Under a machine-loading cell run two steel tubes that carry its feet. Their front ends face the operator, and open ends would collect swarf and show a sharp edge. This part closes one of them.

- The tube is 150 x 60 mm outside, with 4 mm walls and 8 mm outside corner radius. Its end is sawn square.
- The tube's end lies 10 mm behind the cabinet's front face, and the cap must stay behind that face.
- The tube goes through the powder-coating oven with the cabinet.
- It bears no load but an occasional kick.
- 300 a year.

A flat plate welded over the end is enough. A push-in plastic plug would not survive the coating oven, and would have to be fitted afterwards. I cut the plate from S235, which welds to the tube and takes the same powder.

It measures 148 x 58 mm with 7 mm corners, 1 mm smaller than the tube all round. That ledge gives the weld a corner to lie in, so the bead needn't be ground flush. The plate still laps 3 mm over the tube's 4 mm wall, so it can't fall inside while it is tacked.

At 3 mm thick it won't dent from a kick, and it leaves 7 mm to the cabinet's front face.

CAD program (CadQuery, mm):

```python
"""Skid cap. y = 0 is the tube's sawn end, 10 mm behind the cabinet's front face, and -y points to the operator; z = 0 is the tube's underside."""

import cadquery as cq

SHEET = 3
SKID = (150, 60, 4)
INSET = 1

cap = (
    cq.Workplane("XZ", origin=(0, 0, SKID[1] / 2))
    .rect(SKID[0] - 2 * INSET, SKID[1] - 2 * INSET)
    .extrude(SHEET)
    .edges("|Y")
    .fillet(2 * SKID[2] - INSET)
)

result = cap
```
